Back-up cells for a robot's encoders stand on its turret in plain view, under a black cylinder that lifts off when the cells are changed. Design that cylinder. Heights are from the shoulder of the socket it stands on.

- Socket: shoulder Ø66, with a spigot Ø59.6 that rises 6 mm.
- Cell pack: Ø59, standing on the spigot and ending at height 143.8. It must stay in place to within half a millimetre when the turret swings.
- An M6 stud on the axis ends at height 168. A Ø52 knob, threaded 13.5 mm deep, screws onto it by hand and holds the cylinder down.
- A wall stands 38 mm from the axis.
- Indoors, no outside load. Twelve are made a year.

A dozen a year rules out a drawing tool, so the can is turned from 6061 bar and painted black. One chucking can bore it and face the rim, which keeps it upright on the socket.

The bore is Ø60: 0.2 mm a side over the spigot, which centres it, and 0.5 mm a side round the pack. The rim bears on the shoulder outside the spigot. At Ø72 outside, it stands 2 mm clear of the wall.

The roof's inner face lies at 144, only 0.2 mm above the pack, so the pack can't hop. The roof is 12 mm thick and puts the top at 156. The stud then stands 12 mm out of it, which nearly fills the knob's thread without bottoming. A Ø7 hole lets the stud through, and the top edge is rounded to 4 mm.

The part in build123d (millimetres):

```python
"""Cell can."""

import math
from collections import namedtuple
from build123d import *

CELL_CAN_D = 72
CELL_CAN_H = 156


class Bevel(float):
    """A corner that is chamfered by so much."""


class Round(float):
    """A corner that is rounded to this radius."""


Run = namedtuple("Run", "a b centre sweep", defaults=(None, 0))  # a straight, or an arc of so many degrees


def runs(points, closed=True):
    """Straights and arcs through corner points (x, y) or (x, y, Bevel or Round)."""
    spots, corners = [Vector(*p[:2]) for p in points], []
    for k, (p, spot) in enumerate(zip(points, spots)):
        if len(p) < 3 or not p[2]:
            corners.append(Run(spot, spot))
            continue
        before, after = (spot - spots[k - 1]).normalized(), (spots[(k + 1) % len(spots)] - spot).normalized()
        turn = math.atan2(before.cross(after).Z, before.dot(after))
        if isinstance(p[2], Bevel):
            corners.append(Run(spot - before * p[2], spot + after * p[2]))
        else:
            back = p[2] * math.tan(abs(turn) / 2)
            start = spot - before * back
            corners.append(Run(start, spot + after * back, start + Vector(-before.Y, before.X) * math.copysign(p[2], turn), math.degrees(turn)))
    joined = [r for c, n in zip(corners, corners[1:] + corners[:closed]) for r in (c, Run(c.b, n.a))]
    return [r for r in joined if (r.b - r.a).length > 1e-6]


def face_of(path):
    edges = [Edge.make_three_point_arc(r.a, r.centre + (r.a - r.centre).rotate(Axis.Z, r.sweep / 2), r.b) if r.sweep else Edge.make_line(r.a, r.b) for r in path]
    face = Face(Wire(edges))
    return face if face.normal_at().Z > 0 else -face


def outline(points):
    return face_of(runs(points))


def turned(*corners, edge=0.5):
    """The half section of a round piece from its corners (diameter, z). Sharp outer corners get a lead-in chamfer."""
    points = [(c[0] / 2, *c[1:]) for c in corners]
    if sum(a[0] * b[1] - b[0] * a[1] for a, b in zip(points, points[1:] + points[:1])) < 0:
        points.reverse()
    broken = []
    for a, p, b in zip(points[-1:] + points, points, points[1:] + points[:1]):
        before, after = Vector(p[0] - a[0], p[1] - a[1]), Vector(b[0] - p[0], b[1] - p[1])
        room = min(before.length, after.length)
        sharp = len(p) == 2 and p[0] > 0 and room >= 0.8 and before.normalized().cross(after.normalized()).Z > 0.9
        broken.append((*p, Bevel(min(edge, round(room / 3, 1)))) if sharp else p)
    return runs(broken)


def section(path):
    return Plane.XZ * face_of(path)


def drill(holes):
    """Cuts the holes from the piece that is being built. Threads are plain, at their major diameter."""
    tools = []
    for h in holes:
        steps = [h.counter] if h.counter else []
        steps += [(h.tap, h.thread)] if h.tap else []
        steps += [(h.d, h.depth)] if h.depth > h.thread else []
        points, top = [(0, -0.5)], -0.5
        if h.sink:
            points, top = [(0, -0.5), (h.sink / 2 + 0.5, -0.5)], (h.sink - h.d) / 2
        for d, depth in steps:
            points, top = [*points, (d / 2, top), (d / 2, depth)], depth
        points.append((0, top + 0.3 * h.d * (not h.through and not h.flat)))
        tools.append(Plane(h.at, z_dir=h.along).location * Solid.revolve(Plane.XZ * outline(points), 360, Axis.Z))
    add(tools, mode=Mode.SUBTRACT)


CELL_CAN_PROFILE = turned((CELL_CAN_D - 12, 0), (CELL_CAN_D, 0), (CELL_CAN_D, CELL_CAN_H, Round(4)), (7, CELL_CAN_H), (7, CELL_CAN_H - 12, Bevel(0)), (CELL_CAN_D - 12, CELL_CAN_H - 12))
profile = CELL_CAN_PROFILE
holes = ()

with BuildPart() as piece:
    revolve(section(profile), Axis.Z)
    if holes:
        drill(holes)

result = piece.part
```
